An arm with electrodes and a stirrer slides up and down this upright on a laboratory instrument, and is lifted off over its top. Heights are from the socket's face on the deck, where there is an M8 thread 12 mm long in a hole 13.5 mm deep. The arm and a stop collar below it have 10.2 mm bores. The top of the arm stands at 47 mm when lowered and 217 mm when raised, and it must stay guided all the way. A glass-filled nylon brake grips with 29 N. The worst load is twice the arm's weight, 6 N, acting 96 mm to the side. Dilute acid, alkali and ethanol are wiped off daily. The yearly number is 1,500.

Daily wiping after acid splashes, and a glass-filled brake rubbing on the surface, call for stainless 316. Drawn 10 mm bar already has the right diameter and finish, so the shank stays as bought and only the ends are turned, close to the collet.

The side load gives 6 × 96 = 576 N mm. In the shank that is 6 MPa; in the 6.3 mm relief above the thread, the weakest section, it is 23 MPa. Stiffness is ample too: with the arm raised, the rod itself bends by about 0.001 rad, or 0.1 mm at the load.

The rod stands 239 mm high. It stays parallel up to about 216 mm, 1 mm below the raised arm's top, so the arm is still guided there, and then tapers to a small rounded tip that leads arm and collar on.

The M8 foot is 11 mm long, short of the hole's floor. With the relief at its root, the rod's shoulder lands flat on the socket.

CAD program (build123d, mm):

```python
"""Support rod."""

from build123d import *

SOCKET_Z = 132
ROD_D = 10
ROD_TOP = 371


def outline(points):
    """A face inside (u, v) corners; a third number rounds that corner."""
    with BuildSketch() as face:
        Polygon(*[p[:2] for p in points], align=None)
        for u, v, radius in (p for p in points if len(p) > 2):
            fillet(face.vertices().sort_by_distance((u, v, 0))[0], radius)
    shape = face.face()
    return shape if shape.normal_at().Z > 0 else -shape


ROD_L, ROD_FOOT = ROD_TOP - SOCKET_Z, 11
SUPPORT_ROD = [(0, -ROD_FOOT), (3.2, -ROD_FOOT), (4, 0.8 - ROD_FOOT), (4, -2), (3.15, -2), (3.15, 0), (ROD_D / 2, 0), (ROD_D / 2, ROD_L - 17, 60), (1.6, ROD_L, 1.7), (0, ROD_L)]  # M8 foot
profile = SUPPORT_ROD
plane = Plane.XZ
axis = Axis.Z

with BuildPart() as body:
    with BuildSketch(plane):
        add(outline(profile))
    revolve(axis=axis)

result = body.part
```
